Trousers and jacket hems must not get caught in the hip joint of our wearable hoist, so its inner side needs a cover that turns with the thigh.

Datum: the hip axis and the face of the steel plate that the cover is fixed to. The plate has two M5 threads, 43 mm out from the axis and 12 mm to each side of that radius. They take M5x12 button-head screws, whose heads are 2.75 mm high. Round the axis sits a bearing cap, 56 mm across, whose screw heads rise 4.2 mm above the plate. A lock housing on the other half of the joint starts 55 mm from the axis, and the cover sweeps past it. The wearer's hip leaves 10 mm above the plate, and nothing hard may stick out towards her. It carries no load beyond rubbing cloth and a leaning hand. 100 a year; oil and damp.

Only cloth and a hand press on this cover, and 100 a year don't pay for a mould, so it is printed in PETG, lying on the flat face that meets the wearer, with the foot upward. Only the two screw pockets need support.

A foot 4.6 mm high stands on the plate and lifts a 4 mm cover just over the screw heads, with 0.4 mm to spare. The whole stands 8.6 mm above the plate, inside the 10 mm allowed. The foot begins 35 mm from the axis, clear of the 28 mm radius of the bearing cap.

The cover reaches 35 mm round the axis, 7 mm beyond the cap, with its free side fully rounded. Towards the foot it narrows to 39 mm. Its farthest corners lie 54.6 mm out, so it passes the lock housing at any angle. The two screws sit in 10.5 mm pockets as deep as the cover, and their heads stay below the surface that faces the wearer.

CAD program (CadQuery, mm):

```python
"""Hip shield. Keeps clothing out of the hip pivot; its foot stands on the steel plate, which is the hip's ratchet.

The origin is on the hip axis, 22.36 under the plate's face; the wearer is toward -y.
"""

import cadquery as cq

BOTH = (-1, 1)
CLEAR = {3: 3.4, 4: 4.5, 5: 5.5, 6: 6.6, 8: 8.4}
FORK_GAP = 23.2
CHEEK_T = 6
CHEEK_OUT = FORK_GAP / 2 + CHEEK_T
LEVER_H = 41.275
SHIELD_R = 35
SHIELD_Y = 27
SHIELD_T = 4
SHIELD_FOOT = (35, 51)
SHIELD_SCREW = (43, 12)
RATCHET_T = 4.76
RATCHET_OUT = CHEEK_OUT + RATCHET_T

r, z = SHIELD_R, LEVER_H / 2 - 1

shield = (
    cq.Workplane("XZ", origin=(0, -SHIELD_Y, 0))
    .polyline([(-r, -r), (r, -r), (SHIELD_FOOT[1], -z), (SHIELD_FOOT[1], z), (r, r), (-r, r)])
    .close()
    .extrude(SHIELD_T)
    .edges("|Y").filter(lambda e: abs(e.Center().x - r) < 0.01).fillet(12)
    .edges("|Y and <X").fillet(r - 1)
)

foot = (
    cq.Workplane("XZ", origin=(sum(SHIELD_FOOT) / 2, -RATCHET_OUT, 0))
    .rect(SHIELD_FOOT[1] - SHIELD_FOOT[0], 2 * z)
    .extrude(SHIELD_Y - RATCHET_OUT)
    .edges("|Y").fillet(3)
)

result = (
    shield.union(foot)
    .copyWorkplane(cq.Workplane("XZ", origin=(0, -SHIELD_Y - SHIELD_T, 0)))
    .pushPoints([(SHIELD_SCREW[0], s * SHIELD_SCREW[1]) for s in BOTH])
    .cboreHole(CLEAR[5], 10.5, SHIELD_T)
)
```
